Eighteen cables and air hoses run through a steel tube in a robot's base and twist as the robot turns by ±165°. Bare steel would chafe them, so the tube needs a lining.

- The tube stands upright, 204 mm long, with a 60.3 mm bore. Both mouths have a 1.5 mm chamfer at 45°.
- Its lower end is a flat flange with four screw heads, 10 mm across, on a 92 mm circle.
- The bundle is about 50 mm across and bends away at both ends.
- The lining goes in from below and must stay put without screws or glue. Fitters replace it when it is worn.
- Some grease and oil, 0 to 45 °C.
- One per robot, 150 a year.

Acetal slides well against cable jackets, stands oil and springs back after a snap fit. At 150 a year it is turned from tube stock and slotted on a mill, with no mould to pay for.

The outside is 59.9 mm, an easy slide in the 60.3 mm bore. The 55 mm inside leaves the bundle a few millimetres of room. A flange 68 mm across and 6 mm thick stops against the tube's lower face, well inside the screw heads, which begin at 82 mm.

At the top a 61.3 mm barb opens into the tube's chamfer. To pass the bore it shrinks by 1.0 mm, or 1.6% of its diameter. A closed ring would be too stiff to fit or replace by hand: at 2800 MPa the strain means 46 MPa round the ring, and the top 5 mm alone, about 2 mm thick, would press on the bore with 2π × 46 × 10 = 2.9 kN, so pushing it in would take well over 1 kN. Eight slots 2 mm wide and 30 mm long, cut down from the top end, therefore part it into fingers. Each bends inward by 0.5 mm over a length of 26 mm, which strains its root by about 0.5%; acetal takes that. The finger's curved section has a second moment of area of about 40 mm⁴, so it presses with 3 × 2800 × 40 × 0.5 / 26³ = 10 N, and all eight with about 80 N. At a friction of 0.2 the liner goes in with about 50 N, on the barb's 22° cone, and comes out with about 120 N, over its 45° face; a fitter's hands manage both. After milling, the slots' edges are rounded by hand to about 0.4 mm, to spare the cable jackets. The liner ends 3 mm above the steel, so a bending cable never meets the steel edge. The lower mouth flares to 63 mm and the upper one to 57 mm for the same reason.

CAD program (FreeCAD, mm):

```python
"""Liner of the tube in the robot's base (joint J1). Levels are from the underside of the base: the tube's lower face is at z = 134."""

import FreeCAD as App
import Part
from FreeCAD import Vector

LINER_BORE, LINER_D, LINER_BARB, LINER_FLANGE = 55, 59.9, 61.3, (68, 6)
LINER_SPAN = (134, 338)
J1_LINER = [(LINER_BORE / 2 + 4, LINER_SPAN[0] - LINER_FLANGE[1]), (LINER_FLANGE[0] / 2, LINER_SPAN[0] - LINER_FLANGE[1]), (LINER_FLANGE[0] / 2, LINER_SPAN[0]),
            (LINER_D / 2, LINER_SPAN[0]), (LINER_D / 2, LINER_SPAN[1] - 1.4), (LINER_BARB / 2, LINER_SPAN[1] - 0.7), (LINER_BARB / 2, LINER_SPAN[1]),
            (LINER_D / 2 - 0.5, LINER_SPAN[1] + 3), (LINER_BORE / 2 + 1, LINER_SPAN[1] + 3), (LINER_BORE / 2, LINER_SPAN[1] - 3),
            (LINER_BORE / 2, LINER_SPAN[0] + 2), (LINER_BORE / 2 + 1.5, LINER_SPAN[0] - 3.5)]
LINER_SLOTS = (8, 2, 30)  # count, width and length from the top end; their edges are rounded by hand to about 0.4
ORIGIN, Z_AXIS = Vector(0, 0, 0), Vector(0, 0, 1)


def spin(profile, seam=0):
    """Revolves corners (radius, level) about the z axis, starting at the angle seam."""
    corners = [Vector(radius, 0, level) for radius, level in profile]
    face = Part.Face(Part.makePolygon(corners + corners[:1]))
    return face.revolve(ORIGIN, Z_AXIS, 360).rotated(ORIGIN, Z_AXIS, seam)


count, width, length = LINER_SLOTS
# The seam lies in a slot, so that it splits none of the fingers
liner = spin(J1_LINER, seam=180 / count)

# Slots with round lower ends part the barb into fingers, which spring inward as it passes the tube's bore
top = LINER_SPAN[1] + 3
x = LINER_BORE / 2 - 5
left = Vector(x, -width / 2, top - length + width / 2)
right = Vector(x, width / 2, top - length + width / 2)
lower_end = Part.Arc(left, Vector(x, 0, top - length), right).toShape()
sides = Part.makePolygon([right, Vector(x, width / 2, top + 1), Vector(x, -width / 2, top + 1), left])
slot = Part.Face(Part.Wire([lower_end] + sides.Edges))
cutter = slot.extrude(Vector(10, 0, 0))

result = liner.cut([cutter.rotated(ORIGIN, Z_AXIS, 360 * (k + 0.5) / count) for k in range(count)])
Part.show(result)
```
